- Slides 13 mm radially in a gripper and carries a finger; two like it work at 120°. 1,200 a year.
- Datum: inner finger screw and underside; x outward. Closed, the gripper's axis is at x −35.
- Aluminium guide, 20.9 mm wide: three grooves a side, middles 2, 7.5 and 13 up, 14.45 mm from the middle at the bottom, 1.58 wide there, 15° flanks.
- Drive: a T-shaped arm sloping 40° to the axis. Head 14 × 4.5, neck 6.5, groove under the head 6.03. Its outer face meets the underside at x −5.5. It pulls with 2,640 N axially.
- Closed, a plate 21 up covers everything inward of x −8.5. The body's front is 22.5 up.
- Finger: M6 screws at x 0 and 24, on 10 mm sleeves 6.7 long; the finger's seats for them are 3 deep.
- Underneath, a switch cam 12.85 × 5.6 mm can be set between x 6.8 and 30.3. Its holder, 12.8 × 5.8 mm with R3 inner corners, is glued in from x −3.3 to 6.2; a 4.9 mm peg on it stands in the inner screw's hole, up to 9.5.
- 2,800 N forward pull; greased.

The drive's small hook faces need hard steel: 16MnCr5, milled, the oblique T-slot broached, then case hardened and ground on flanks, slot and finger face.

The jaw is 59.5 mm long, to keep much rib in the guide. The ribs are 4 high and 1.6 at the tip, with 0.04 mm play on each flank. A square-bottomed relief 2.5 mm wide between them lets the grinding wheel run out.

The slot gives the 4.5 mm head 4.56 mm of room behind two 5 mm lips. Roots are R1 and the lips' acute lower ends are blunted, so that they bear nothing.

The nose is cut down to 20.7 and slides under the plate with 0.3 mm to spare. Its ribs are mitred 3.5 mm; closed, neighbouring jaws stay 1.4 mm apart, and without the mitre they would collide.

The finger face stands 1 mm above the body. Sleeve seats are 4 deep, and a 13 × 6 mm channel below takes the cam.

CAD program (OpenSCAD, mm):

```openscad
// Base jaw. The roots of the ribs are drawn sharp where cutters and wheels leave about R0.2

$fn = 96;
eps = 0.01;

TAP_DRILL = 5.0;  // M6
LEAD_IN = 0.3;
EDGE = 0.3;
JAW_W = 20.5;
JAW_H = 23.5;
JAW_INNER = -28;
JAW_STEP = -7;
JAW_OUTER = 31.5;
JAW_NOSE_H = 20.7;
JAW_NOSE_CHAMFER = 3.5;
JAW_NOSE_BEVEL = 5.5;
RIB_COUNT = 3;
RIB_PITCH = 5.5;
RIB_Z = 2;
RIB_H = 4;
RIB_TIP = 1.6;
RIB_ANGLE = 15;
RIB_RELIEF = 2.5;  // square root of each groove, where the grinding wheel runs out
FINGER_PITCH = 24;
FINGER_SCREW = 6;
FINGER_THREAD_DEPTH = 13;
FINGER_HOLES = [[0, 0], [FINGER_PITCH, 0]];
SLEEVE_SEAT_D = 10;
SLEEVE_SEAT_DEPTH = 4;
WEDGE_ANGLE = 40;
ARM_W = 14;
ARM_NECK_W = 6.5;
ARM_HEAD_T = 4.5;
LIP_T = 5;
HOOK_PLAY = 0.03;
ARM_SIDE_PLAY = 0.15;
// every root of head and lips is round, and the edge that runs in it is chamfered
HOOK_FILLET = 1;
HOOK_CHAMFER = 0.9;
// blunts the acute ends of hook faces and lips, so that they bear nothing
HOOK_LAND = 0.6;
LIP_LAND_L = 4;
LIP_LAND_FILLET = 1.25;
HEAD_ROOM = ARM_HEAD_T + 2 * HOOK_PLAY;
SLOT_W = ARM_W + 2 * ARM_SIDE_PLAY;
SLOT_NECK_W = ARM_NECK_W + 2 * ARM_SIDE_PLAY;
SLOT_FOOT = -5.5;  // where the slot's floor leaves the underside of the jaw
CHANNEL_W = 13;
CHANNEL_H = 6;
CHANNEL_START = -3.5;
CHANNEL_FILLET = 3;

// Where, at height z, lies the face that is so deep behind the slope through foot.
function slope_x(foot, z, depth = 0) =
    foot[0] - (z - foot[1]) * tan(WEDGE_ANGLE) - depth / cos(WEDGE_ANGLE);

RIB_LEVELS = [for (k = [0 : RIB_COUNT - 1]) RIB_Z + k * RIB_PITCH];
LIP_LAND_X = slope_x([SLOT_FOOT, 0], HOOK_LAND, HEAD_ROOM);
length = JAW_OUTER - JAW_INNER;

// Half the thickness of a rib at y from the jaw's middle.
function rib_half(y) = RIB_TIP / 2 + (JAW_W / 2 + RIB_H - y) * tan(RIB_ANGLE);

// Closes half an outline with its mirror image.
function both_halves(half) =
    concat(half, [for (i = [len(half) - 1 : -1 : 0]) [-half[i][0], half[i][1]]]);

// A section across the wedge's slope through a point: its y is the outward normal, and its z runs down the slope.
module slope(x, z) {
    translate([x, 0, z])
        rotate([0, 90 - WEDGE_ANGLE, 0])
            rotate([90, 0, 90])
                children();
}

module pocket(d, depth) {
    translate([0, 0, -depth])
        cylinder(d = d, h = depth + eps);
}

module countersink(outer_d, inner_d) {
    depth = (outer_d - inner_d) / 2;
    translate([0, 0, -depth])
        cylinder(r1 = inner_d / 2, r2 = outer_d / 2 + eps, h = depth + eps);
}

module seat(d, depth) {
    pocket(d, depth);
    countersink(d + 2 * LEAD_IN, d);
}

// Starts at x = 0, centred on y.
module rounded_rectangle(l, w, r) {
    offset(r = r)
        offset(delta = -r)
            translate([0, -w / 2])
                square([l, w]);
}

// The section of a base jaw, as (y, z).
module guide_outline() {
    root = JAW_W / 2;
    tip = JAW_W / 2 + RIB_H;
    half = concat(
        [[root, 0]],
        [for (z = RIB_LEVELS, p = [[root, -1], [tip, -1], [tip, 1], [root, 1]])
            [p[0], z + p[1] * rib_half(p[0])]],
        [[root, JAW_H]]
    );
    difference() {
        polygon(both_halves(half));
        for (way = [-1, 1], k = [0 : RIB_COUNT - 2])
            translate([way * (JAW_W + RIB_H) / 2, RIB_LEVELS[k] + RIB_PITCH / 2])
                square([RIB_H, RIB_RELIEF], center = true);
    }
}

// Across the slope, with the floor at y = 0: room for the arm's head, neck between the two lips, relief behind them.
module t_slot() {
    wall = SLOT_W / 2;
    lip = SLOT_NECK_W / 2;
    back = -HEAD_ROOM - LIP_T;
    half = [
        [wall, 0],
        [wall, -HEAD_ROOM],
        [lip + HOOK_CHAMFER, -HEAD_ROOM],
        [lip, -HEAD_ROOM - HOOK_CHAMFER],
        [lip, back],
        [wall, back],
        [wall, -JAW_NOSE_H]
    ];
    offset(r = HOOK_FILLET)
        offset(delta = -HOOK_FILLET)
            polygon(both_halves(half));
}

difference() {
    translate([JAW_INNER, 0, 0])
        rotate([90, 0, 90])
            linear_extrude(length)
                guide_outline();

    // The nose runs under the front plate. Its ribs are mitred to enter the guide and to clear the next jaw's
    translate([JAW_STEP - length, -JAW_W, JAW_NOSE_H])
        cube([length, 2 * JAW_W, JAW_H]);
    for (way = [-1, 1])
        translate([JAW_INNER, way * (JAW_W / 2 + RIB_H), -eps])
            cylinder(r = JAW_NOSE_CHAMFER, h = JAW_H + 2 * eps, $fn = 4);

    // Oblique T-slot. The nose's bevel ends the lips square, 3 mm under the top of the slot's floor
    slope(SLOT_FOOT, 0)
        linear_extrude(2 * length, center = true)
            t_slot();
    slope(JAW_INNER + JAW_NOSE_BEVEL, JAW_NOSE_H)
        translate([-JAW_W, -JAW_H / 2, -JAW_H])
            cube([2 * JAW_W, JAW_H, JAW_H]);
    translate([LIP_LAND_X, 0, -eps])
        linear_extrude(HOOK_LAND + EDGE + eps)
            rounded_rectangle(LIP_LAND_L, ARM_W, LIP_LAND_FILLET);

    // Channel for the switch cam
    translate([CHANNEL_START, 0, -eps])
        linear_extrude(CHANNEL_H + eps)
            rounded_rectangle(length, CHANNEL_W, CHANNEL_FILLET);

    // Finger face: two M6 threads with seats for centring sleeves
    for (p = FINGER_HOLES)
        translate([p[0], p[1], JAW_H]) {
            seat(SLEEVE_SEAT_D, SLEEVE_SEAT_DEPTH);
            pocket(FINGER_SCREW, FINGER_THREAD_DEPTH);
            pocket(TAP_DRILL, JAW_H);
        }
}
```
